- Drives an underwater vehicle at about 0.8 m/s: 460 N of thrust from 12.3 N m at about 880 rpm, with peaks of 34 N m.
- Right-handed, since its partner across the vehicle turns the other way.
- Runs in a nozzle with a 286 mm throat, 38 mm long.
- The shaft is 16 mm across, and its 18 mm collar stops the hub's front face and takes the thrust ahead. A 6 mm cross pin, 32 mm long, stands 5 mm behind the hub's front face and drives it. A nut stops against the shaft 50.3 mm behind that face.
- Sea water to 2,500 m, with sand and weed.
- One a year, so no mould.

At one a year, sintered nylon gives twisted blades without tooling, and PA12 does not corrode. The diameter is 280 mm, which leaves 3 mm to the nozzle all round. Four blades have 240 mm pitch and widen to about 95 mm at the tip, as a nozzle lets the tips work.

Each blade carries 115 N at roughly 65 mm from the hub, 7.5 N m. The root is about 50 x 13 mm and bends with some 9 MPa.

The hub is 66 mm across and 50 long, so the nut clamps the shaft's shoulder and leaves the plastic 0.3 mm free; squeezed nylon would creep. Torque comes through a slot, 40 x 6.3 mm and 8.5 deep, in the front face. The pin presses on it with 11 MPa at rated torque and 30 at peak.

The thrust ahead bears on a narrow ring: between the 18 mm collar and the 16.2 mm bore, less the slot, there are 37 mm². 460 N presses there with 12.5 MPa, and peaks, if thrust grows with torque, with about 35. That is the hub's most loaded spot, and the nylon may creep there; after 0.5 mm the slot's floor meets the pin, which then shares the thrust.

The model, in build123d:

```python
"""Port propeller."""

import math
from build123d import *

DOWN = (Align.CENTER, Align.CENTER, Align.MAX)
Z = Vector(0, 0, 1)
POWER_THREAD = 19.05
MAIN = dict(od=136, stator=115, stack=75, over=6.5, gap_d=87, bore=72, rim=2.8, slots=24, poles=28, prop=280, hub=66, pitch=240, port=POWER_THREAD, port_r=42)
HUB_L = 50
PIN_D = 6
PIN_L = 32
PROP_SHAFT = 16
PIN_SLOT = (PIN_L + 8, PIN_D + 0.3, 8.5)


def outline(points, plane=Plane.XY):
    """A polygon; a third number rounds that corner."""
    with BuildSketch() as sketch:
        Polygon(*[p[:2] for p in points], align=None)
        for u, v, radius in (p for p in points if len(p) > 2):
            fillet(sketch.vertices().sort_by_distance((u, v))[0], radius)
    return plane * sketch.sketch


def half_section(points):
    """Half the section of a round piece, from (diameter, z); a third number chamfers that corner."""
    corners = []
    for k, (d, z, *edge) in enumerate(points):
        here = Vector(d / 2, z)
        beside = [Vector(p[0] / 2, p[1]) for p in (points[k - 1], points[(k + 1) % len(points)])]
        corners += [here + (other - here).normalized() * edge[0] for other in beside] if edge else [here]
    return outline([(c.X, c.Y) for c in corners], Plane.XZ)


def sink(d, depth):
    """A hole down from each of the current locations."""
    Cylinder(d / 2, depth, align=DOWN, mode=Mode.SUBTRACT)


def pin_slot():
    """The slot in a hub's face, on z = 0, that takes the drive pin."""
    with BuildSketch() as slot:
        SlotOverall(*PIN_SLOT[:2], rotation=90)
    return slot.sketch


size = MAIN
hand = 1

tip, hub = size["prop"] / 2, size["hub"]
with BuildPart() as blade:
    for r, chord, thick in ((hub / 2 - 12, 44, 14), (0.45 * tip, 0.46 * tip, 11), (0.75 * tip, 0.62 * tip, 7), (tip + 1, 0.68 * tip, 4)):
        slope = hand * min(math.degrees(math.atan2(size["pitch"], 2 * math.pi * r)), 52)
        with BuildSketch(Plane.YZ.offset(r)):
            with Locations((0, HUB_L / 2)):
                Ellipse(chord / 2, thick / 2, rotation=slope)
    loft()
    Cylinder(tip, 2 * HUB_L, mode=Mode.INTERSECT)
with BuildPart() as prop:
    revolve(half_section([(0, 0), (hub, 0, 2), (hub, HUB_L - 6), (hub - 12, HUB_L), (0, HUB_L)]), Axis.Z)
    with PolarLocations(0, 4):
        add(blade.part)
    with Locations((0, 0, HUB_L)):
        sink(PROP_SHAFT + 0.2, HUB_L)
    extrude(pin_slot(), PIN_SLOT[2], dir=Z, mode=Mode.SUBTRACT)

result = prop.part
```
